Inside the long box beam of a gantry, walls are needed to keep the section square.
- Bore of the tube: 276 wide, 426 high, corner radius 18. It varies by up to 2 mm a side.
- A weld seam runs along the middle of the bore's floor, up to 20 wide and 5 high.
- The wall is pushed in from an open tube end, up to 520 mm deep, and is fixed from that side.
- The beam carries a torque of 2 kN m.
- Nobody can reach it afterwards.
- Quantity: 240 a year.

The torque makes a shear flow of 2 × 10⁶ / (2 × 125,600) = 8 N/mm round the tube, or 1 MPa in an 8 mm wall. That thickness is therefore set by welding and handling, not by stress.

The plate is 270 × 420, which is 3 mm a side under the nominal bore. It still enters the tightest tube, and a fillet weld closes the gap at foot and sides. In the widest tube, though, the gap would be 3 + 2 = 5 mm a side, too wide for a plain fillet. So the bore is measured first, and the plate is cut 3 mm a side under that. It stands on the floor, so the full 6 mm of height clearance lies at the top. Corners are bevelled by 28 mm to clear the bore's radius. A half-round notch, 30 mm wide, straddles the seam, so the plate can't rock on it. A 140 mm hole in the middle saves about 1 kg. All of this is one laser cut in S235; it is painted before the tube is closed.

The model, in CadQuery:

```python
"""Diaphragm. Stands on the floor of the beam's bore, astride the tube's seam. Drawn lying flat: its foot is at -Y, and Z runs along the beam."""

import cadquery as cq

TUBE_DEEP = 450
TUBE_WIDE = 300
TUBE_WALL = 12
DIAPHRAGM_T = 8
DIAPHRAGM_HOLE = 140
DIAPHRAGM_GAP, DIAPHRAGM_CORNER, SEAM_NOTCH = 3, 28, 30  # a side, off the bore as measured, drawn here at its nominal size; the notch clears the tube's seam

w, h = (side - 2 * (TUBE_WALL + DIAPHRAGM_GAP) for side in (TUBE_WIDE, TUBE_DEEP))
wall = (
    cq.Workplane("XY")
    .box(w, h, DIAPHRAGM_T, centered=(True, True, False))
    .edges("|Z")
    .chamfer(DIAPHRAGM_CORNER)
    .faces(">Z")
    .workplane(origin=(0, 0, 0))
    .hole(DIAPHRAGM_HOLE)
    .pushPoints([(0, -h / 2)])
    .hole(SEAM_NOTCH)
)

result = wall
```
